In a mobile robot a 6.2 kg battery, 144 wide, 250 long and 72 mm high, slides in from the rear onto a flat tray and must be kept from moving sideways, upward or forward, even if the robot is laid on its face and the battery's 61 N rests on whatever stops it. Taking the middle of the tray's top as zero, with y to the rear, the battery's middle stands at y 12 and its front end at y −113; the tray is 196 mm wide, flat for 148 mm along y, and offers M4 threads at (±87, ±50), while a deck lies 77 mm above it. Yearly need: 120.

One bent sheet can do all three jobs. I take 2 mm DC01 steel, laser-cut, bent and zinc-plated.

The main shape is a tunnel 146 mm wide and 73 mm high inside, which leaves the battery 1 mm on each side and above. It is 140 mm long, so its feet stay on the tray's flat top, and they reach 192 mm across. The roof comes to 75 mm, 2 mm under the deck.

To stop the battery in front, a 100 mm wide tongue of the roof runs forward to y −113 and turns down 30 mm. This saves a separate end plate and its screws. If 61 N bears on the lip's very edge, the bend carries 61 x 30 = 1.8 N m on 67 mm3, about 27 MPa. The rear stays open for the battery to slide in. Four 4.5 mm holes in the feet match the tray's threads.

CAD program (FreeCAD, mm):

```python
"""Battery guard. A tunnel on the tray, with a lip that stops the battery in front."""

import FreeCAD as App
import Part
from FreeCAD import Vector

CLEAR = {3: 3.4, 4: 4.5, 5: 5.5, 6: 6.6, 8: 9}  # clearance holes; a hole at a screw's own diameter is tapped
THIN = 2


def corners(x, y, at=(0, 0)):
    return [(at[0] + i * x, at[1] + j * y) for j in (-1, 1) for i in (-1, 1)]


TRAY_Y, BATTERY_Y = 38, 50  # the middles of tray and battery, this far behind the robot's wheel axle; only their difference of 12 counts here
BATTERY = (144, 250, 72)
BATTERY_PLAY = 1
GUARD_L, GUARD_FOOT, GUARD_LIP, GUARD_LIP_W, GUARD_HOLES = 140, 22, 30, 100, corners(87, 50)


def bent(line, thickness, normal):
    """The section of a sheet about this middle line, bent squarely at an inside radius of one thickness."""
    radius = 1.5 * thickness
    sides, starts, ends = [], [], []
    for side in (-thickness / 2, thickness / 2):
        edges = []
        along = (line[1] - line[0]).normalize()
        start = line[0] + normal.cross(along) * side
        starts.append(start)
        for corner, after in zip(line[1:], line[2:]):
            turned = (after - corner).normalize()
            centre = corner + (turned - along) * radius
            a = corner - along * radius + normal.cross(along) * side
            b = corner + turned * radius + normal.cross(turned) * side
            middle = centre + (corner - centre).normalize() * a.distanceToPoint(centre)
            edges.append(Part.LineSegment(start, a).toShape())
            edges.append(Part.Arc(a, middle, b).toShape())
            start, along = b, turned
        end = line[-1] + normal.cross(along) * side
        edges.append(Part.LineSegment(start, end).toShape())
        ends.append(end)
        sides.append(edges)
    first_end = Part.LineSegment(*starts).toShape()
    last_end = Part.LineSegment(*ends).toShape()
    return Part.Face(Part.Wire(sides[0] + [last_end] + sides[1][::-1] + [first_end]))


GUARD_H = BATTERY[2] + BATTERY_PLAY

leg, roof, lip = BATTERY[0] / 2 + BATTERY_PLAY + THIN / 2, GUARD_H + THIN / 2, BATTERY_Y - TRAY_Y - (BATTERY[1] + THIN) / 2
half = [(leg + GUARD_FOOT, THIN / 2), (leg, THIN / 2), (leg, roof)]

tunnel_line = [Vector(x, -GUARD_L / 2, z) for x, z in half + [(-x, z) for x, z in half[::-1]]]
tunnel = bent(tunnel_line, THIN, Vector(0, 1, 0)).extrude(Vector(0, GUARD_L, 0))

lip_line = [Vector(-GUARD_LIP_W / 2, y, z) for y, z in [(0, roof), (lip, roof), (lip, roof - GUARD_LIP)]]
stop = bent(lip_line, THIN, Vector(1, 0, 0)).extrude(Vector(GUARD_LIP_W, 0, 0))

guard = tunnel.fuse(stop).removeSplitter()
for x, y in GUARD_HOLES:
    guard = guard.cut(Part.makeCylinder(CLEAR[4] / 2, 3 * THIN, Vector(x, y, -THIN)))

result = guard
Part.show(result)
```
